The launcher of a small dart turret and the servo that trips it hang on one hexagon shaft beside the camera plate. This part joins the three. Datum: the shaft's axis is x, y points to the rear, z up.
- Shaft: 6 across flats, two of them facing front and rear, ending at x = 58.8. A knob presses on this part's outer end at x = 59.6.
- Camera plate: face at x = 4, with three 60° V grooves, 2 deep and 3.2 wide at the face, at 60, 180 and 300° from +y, between radii 3 and 5.1. They must set the launcher's angle without play.
- Launcher: 22 wide, centred at x = 31.5. It has a trough of radius 5.25 about the shaft's axis, and its underside is at z = 1.
- Servo: output to the rear at x = 48.7, z = -11.9; tabs bear at y = 2, with 2.3 holes 28 apart for two 2 x 8 thread-forming screws. The case is 22.8 x 12.2 x 18.5, its centre at x = 43.4; the lead leaves at the outer end, at y = -12.5.
- Hand load: 15 N along y, 16 above the shaft. 100 a year.

A sleeve on the shaft and a box under it do the job in one print. The sleeve is 10.4 across, which fits the launcher's trough with a glue line and leaves 1.6 over the hexagon's corners.

The hexagon bore is 6.2, so that it slides. That play alone would let the launcher turn about 3.5 degrees either way, or 60 mm at 1 m. Three V teeth on the sleeve's end therefore go into the plate's grooves. The sleeve stands 0.2 off the plate, so the knob's pull goes into the flanks and closes the play.

The box, 32.4 x 20 x 15, fits closely round the servo, with 1.2 walls above, below and in front. Its pocket has spare length and a groove, so that the lead can go in first and reach the end window. A rib on the box props the launcher's underside.

It is PLA, printed solid on its outer end: sleeve and bore stand upright and the teeth form at the top.

CAD program (CadQuery, mm):

```python
"""Servo box."""

from math import cos, radians, sin, tan
import cadquery as cq

SLIDE = 0.2  # play a side where prints slide or nest
PILOT_2 = 1.6
TAB_PILOT_L = 7
SERVO_L, SERVO_W, SERVO_DEPTH, SERVO_OFFSET = 22.8, 12.2, 18.5, 5.3
TAB_PITCH = 28
TAB_HOLE_D = 2.3
POCKET_DEPTH = SERVO_DEPTH + 0.3
LEAD_EXIT, LEAD_GROOVE_W, LEAD_ROOM = (SERVO_OFFSET - SERVO_L / 2, 0, -SERVO_DEPTH + 4), 4.2, 1.5
TAB_SCREWS = [(SERVO_OFFSET + s * (TAB_PITCH + TAB_HOLE_D - 2) / 2, 0) for s in (-1, 1)]  # at the outer side of the holes
WINDOW_H = 8.2
PLATE_X1 = 4
SHAFT_AF = 6
HEX_PLAY = 0.1
DOG_ANGLES, DOG_W, DOG_H, DOG_FLANK, DOG_R, DOG_GAP = (60, 180, 300), 3.4, 2, 30, 4.7, 0.2  # face teeth between sleeve and plate
SLEEVE_D, SLEEVE_BLEND = 10.4, 1.5
BOX_X0, BOX_X1, BOX_Y0, BOX_Y1, BOX_Z, BOX_H = 27.2, 59.6, -18, 2, -11.9, 15
BOX_WINDOW_Y = (-14, -5.7)
RELEASE_X = (BOX_X0 + BOX_X1) / 2 + SERVO_OFFSET
GUN_X = 31.5
GUN_Z0 = 1

BOX_SERVO = cq.Plane(origin=(RELEASE_X, BOX_Y1, BOX_Z), xDir=(-1, 0, 0), normal=(0, 1, 0))


def span(x0, x1, y0, y1, z0, z1):
    """A block between two corners."""
    return cq.Workplane(origin=(min(x0, x1), min(y0, y1), min(z0, z1))).box(
        abs(x1 - x0), abs(y1 - y0), abs(z1 - z0), centered=False
    )


def polar(r, angle):
    return r * cos(radians(angle)), r * sin(radians(angle))


def servo_pocket():
    """Pocket, lead-in, groove for the lead and two pilot holes for an MG90S, in the servo's own frame."""
    length, width = SERVO_L + 2 * SLIDE, SERVO_W + 2 * SLIDE
    pocket = cq.Workplane(origin=(SERVO_OFFSET, 0, 0)).rect(length, width).extrude(-POCKET_DEPTH)
    lead_in = (
        cq.Workplane(origin=(SERVO_OFFSET, 0, -0.3))
        .rect(length, width)
        .workplane(offset=0.3)
        .rect(length + 0.6, width + 0.6)
        .loft()
    )
    pilots = cq.Workplane().pushPoints(TAB_SCREWS).circle(PILOT_2 / 2).extrude(-TAB_PILOT_L)
    return (
        pocket.union(lead_in)
        # The servo goes in against the far end with its lead in the groove, and slides back when the lead has reached the window
        .union(span(0, SERVO_OFFSET + (SERVO_L + LEAD_ROOM) / 2, -SERVO_W / 2 - SLIDE, SERVO_W / 2 + SLIDE, -POCKET_DEPTH, 0))
        .union(span(LEAD_EXIT[0] - LEAD_ROOM / 2, 0, -LEAD_GROOVE_W / 2, LEAD_GROOVE_W / 2, LEAD_EXIT[2], 0))
        .union(pilots)
    )


def face_tooth(angle):
    """One of the three V teeth on the sleeve's end, one on every second flat of the hexagon."""
    root = PLATE_X1 + DOG_GAP
    tip = DOG_W / 2 - DOG_H * tan(radians(DOG_FLANK))
    return (
        cq.Workplane(cq.Plane(origin=(0, 0, 0), xDir=(1, 0, 0), normal=(0, *polar(1, angle))))
        .workplane(offset=SHAFT_AF / 2)
        .polyline([(root, -DOG_W / 2), (root, DOG_W / 2), (root - DOG_H, tip), (root - DOG_H, -tip)])
        .close()
        .extrude(DOG_R - SHAFT_AF / 2)
    )


top = BOX_Z + BOX_H / 2
box = (
    cq.Workplane("YZ", origin=(BOX_X0, 0, 0))
    .polyline([
        (BOX_Y0, BOX_Z - BOX_H / 2),
        (BOX_Y1, BOX_Z - BOX_H / 2),
        (BOX_Y1, 0),
        (-SLEEVE_D / 2, 0),
        (-SLEEVE_D / 2, top),
        (BOX_Y0, top),
    ])
    .close()
    .extrude(BOX_X1 - BOX_X0)
    .edges("|X and <Y")
    .fillet(1)
    .edges(cq.selectors.NearestToPointSelector(((BOX_X0 + BOX_X1) / 2, -SLEEVE_D / 2, top)))
    .fillet(SLEEVE_BLEND)
)
sleeve = cq.Workplane("YZ", origin=(BOX_X1, 0, 0)).circle(SLEEVE_D / 2).extrude(PLATE_X1 + DOG_GAP - BOX_X1)
box = box.union(sleeve)

# the knob draws their flanks into the plate's grooves: they keep the launcher's angle to the camera plate
for angle in DOG_ANGLES:
    box = box.union(face_tooth(angle))

# Rib on which the launcher's underside rests
rib = (
    cq.Workplane("XZ", origin=(0, -3, 0))
    .polyline([(BOX_X0, top), (GUN_X + 12, top), (GUN_X + 6, GUN_Z0), (BOX_X0, GUN_Z0)])
    .close()
    .extrude(6)
)
shaft = (
    cq.Workplane("YZ")
    .transformed(rotate=(0, 0, 30))
    .polygon(6, (SHAFT_AF + 2 * HEX_PLAY) / cos(radians(30)))
    .extrude(BOX_X1 if BOX_X1 < BOX_X0 else BOX_X1)
)
box = box.union(rib).cut(shaft)

# Pocket, window and screw holes of the micro servo
pocket = cq.Workplane(obj=servo_pocket().val().moved(cq.Location(BOX_SERVO)))
box = box.cut(pocket).cut(
    span(RELEASE_X, BOX_X1, *BOX_WINDOW_Y, BOX_Z - WINDOW_H / 2, BOX_Z + WINDOW_H / 2)
)

result = box
```
